- Closes the rear of a servo motor over its encoder and carries the encoder's cable socket.
- Datum: rear face of the brake housing, with four M4 threads on a 92 mm circle at 45°. They run through into the brake's room.
- Inside: encoder base 74.4 mm across up to 4 mm from the datum; circuit board 72 mm across up to 26.6 mm; parts on the board up to 35.6 mm.
- Socket MS3102 size 20, pointing up, axis 20 mm from the datum: flange 38.1 mm square, M3 holes on a 29.4 mm square, barrel 28.5 mm. Its gasket seats 58.5 mm from the motor's axis. Six thin leads run up to it.
- A 1.5 mm rubber gasket, to be squeezed by a fifth, seals the joint.
- The cover must be earthed through the housing although both are painted.
- IP65, coolant splash, 40 °C outside and up to 95 °C inside.
- Yearly need: 3,000.

This is a thin cup with a neck, needed by the thousand, so it is die-cast in A380 with 2.5 mm walls. The outside has 1° of draft and the inside 1.5°. The room is 75 mm across at the mouth and still clears the 72 mm board.

A neck 41 mm wide rises from the round body to the socket. Its top is milled flat at 58.5 mm and left 5 to 6 mm thick for the M3 threads. These run through into the room, so the socket's screws need sealing washers.

The 5 mm flange stands on four round feet 1.2 mm high, faced after casting and masked from the paint. They do two jobs: bare metal on the housing, which must be masked too where they stand, earths the cover, and the 1.5 mm gasket beside them is squeezed to 1.2 mm, a fifth, however hard the screws are pulled. The M4 threads lead into the brake's room, so the cover's own screws need sealing washers too.

CAD program (OpenSCAD, mm):

```openscad
// Encoder cover.
//
// z runs rearward along the motor's axis from the flange's front face, which lies 1.2 behind the brake housing's rear face; y points up to the socket.
// Stations (..._AT and the socket's at) are distances behind the motor's mounting face.

$fn = 96;
eps = 0.01;

STOCK = 0.6;  // on machined faces
DRAFT = 1;
CORE_DRAFT = 2;
FRAME_AT = 20;
M4_CLEAR = 4.5;
FRAME_L = 142;
BRACKET_AT = FRAME_AT + FRAME_L;
BRACKET_T = 10;
HOUSING_AT = BRACKET_AT + BRACKET_T;
HOUSING_L = 44.5;
ENCODER_AT = HOUSING_AT + HOUSING_L;
MOTOR_L = 256;
COVER_D = 80;
COVER_WALL = 2.5;
COVER_NECK_W = 41;
COVER_NECK_WALL = 6;
COVER_FLANGE_W = 87;
COVER_FLANGE_DIAGONAL = 106;
COVER_FLANGE_T = 5;
COVER_PCD = 92;
// shell 20, 1-1/4-18 UNEF
SIGNAL_HOLES = 29.4;
SIGNAL_FRONT = 19;
SIGNAL_BARREL = 28.5;
SIGNAL_AT = 236.5;
SIGNAL_TOP = 81.5;
SOCKET_T = 3.2;
BARREL_PLAY = 1;
GASKET_GAP = 0.8;
FOOT_H = 1.2;
COVER_FOOT_D = 7;
FOOT_STOCK = 0.3;
COVER_AT = ENCODER_AT + FOOT_H;
COVER_L = MOTOR_L - COVER_AT;

// How far from the axis the face lies that carries the socket's gasket.
SEAT_HEIGHT = SIGNAL_TOP - SIGNAL_FRONT - SOCKET_T - GASKET_GAP;

function arc(centre, r, from, to, n) =
    [for (i = [0:n]) let (a = from + (to - from) * i / n) centre + r * [cos(a), sin(a)]];

// A circle with the neck that rises to the encoder socket, drawn in by inset.
function keyhole(d, neck_w, neck_top, radius, inset) =
    let (
        x = neck_w / 2 + radius,
        y = sqrt(pow(d / 2 + radius, 2) - x * x),
        a = atan2(y, x),
        corner_x = neck_w / 2 - radius,
        corner_y = neck_top - radius
    )
    concat(
        arc([0, 0], d / 2 - inset, 182 - a, 358 + a, 144),
        arc([x, y], radius + inset, 180 + a, 180, 16),
        arc([corner_x, corner_y], radius - inset, 0, 90, 24),
        arc([-corner_x, corner_y], radius - inset, 90, 180, 24),
        arc([-x, y], radius + inset, 0, -a, 16)
    );

// A drafted keyhole from z = bottom to z = l, with its top edge rounded.
// The size given is that at z = 0.
module keyhole_body(d, neck_w, neck_top, radius, l, taper, edge_r, bottom = 0) {
    steps = 16;
    middle = (l - edge_r) * tan(taper) + edge_r / cos(taper);
    layers = concat(
        [[bottom * tan(taper), bottom]],
        [for (i = [0:steps])
            let (a = taper + (90 - taper) * i / steps)
            [middle - edge_r * cos(a), l - edge_r + edge_r * sin(a)]]
    );
    n = len(keyhole(d, neck_w, neck_top, radius, 0));
    top = (len(layers) - 1) * n;
    polyhedron(
        points = [for (s = layers)
            for (p = keyhole(d, neck_w, neck_top, radius, s[0])) [p[0], p[1], s[1]]],
        faces = concat(
            [[for (i = [0:n - 1]) i]],
            [for (k = [0:len(layers) - 2]) for (i = [0:n - 1])
                let (j = (i + 1) % n)
                [k * n + i, (k + 1) * n + i, (k + 1) * n + j, k * n + j]],
            [[for (i = [n - 1:-1:0]) top + i]]
        ),
        convexity = 6
    );
}

module at_cover_screws() {
    for (a = [45:90:315])
        rotate(a) translate([COVER_PCD / 2, 0, 0]) children();
}

module cover_flange() {
    radius = 3;
    half = COVER_FLANGE_W / 2 - radius;
    cut = (COVER_FLANGE_DIAGONAL / 2 - radius) * sqrt(2) - half;
    hull()
        for (a = [0:90:270], p = [[half, cut], [cut, half]])
            rotate(a) translate(p)
                cylinder(h = COVER_FLANGE_T, r1 = radius,
                         r2 = radius - COVER_FLANGE_T * tan(CORE_DRAFT));
}

module cover_room() {
    keyhole_body(COVER_D - 2 * COVER_WALL, COVER_NECK_W - 2 * COVER_WALL,
                 SEAT_HEIGHT - COVER_NECK_WALL + 1, 2,
                 COVER_L - COVER_WALL, 1.5, 0.8, bottom = -eps);
}

module cover_foot() {
    h = FOOT_H + FOOT_STOCK;
    translate([0, 0, -h])
        cylinder(h = h + eps, r1 = COVER_FOOT_D / 2 - h * tan(CORE_DRAFT),
                 r2 = COVER_FOOT_D / 2 + eps * tan(CORE_DRAFT));
}

module cover_casting() {
    difference() {
        union() {
            keyhole_body(COVER_D, COVER_NECK_W, SEAT_HEIGHT + 2 * STOCK, 2, COVER_L, DRAFT, 1);
            cover_flange();
            at_cover_screws() cover_foot();
        }
        cover_room();
    }
}

// Looks up, as the socket does; its y points to the front.
module on_pad() {
    translate([0, SEAT_HEIGHT, SIGNAL_AT - COVER_AT]) rotate([-90, 0, 0]) children();
}

module cover() {
    depth = COVER_NECK_WALL + 2;
    difference() {
        cover_casting();
        at_cover_screws() {
            translate([0, 0, -FOOT_H - 1]) cylinder(h = 1, d = COVER_FOOT_D);
            translate([0, 0, -FOOT_H - eps])
                cylinder(h = FOOT_H + COVER_FLANGE_T + 2 * eps, d = M4_CLEAR);
        }
        on_pad() {
            translate([-COVER_NECK_W, -COVER_L, 0])
                cube([2 * COVER_NECK_W, 2 * COVER_L, 3]);
            translate([0, 0, -depth]) {
                cylinder(h = depth + eps, d = SIGNAL_BARREL + BARREL_PLAY);
                for (x = [-1, 1], y = [-1, 1])
                    translate([x * SIGNAL_HOLES / 2, y * SIGNAL_HOLES / 2, 0])
                        cylinder(h = depth + eps, d = 3);
            }
        }
    }
}

cover();
```
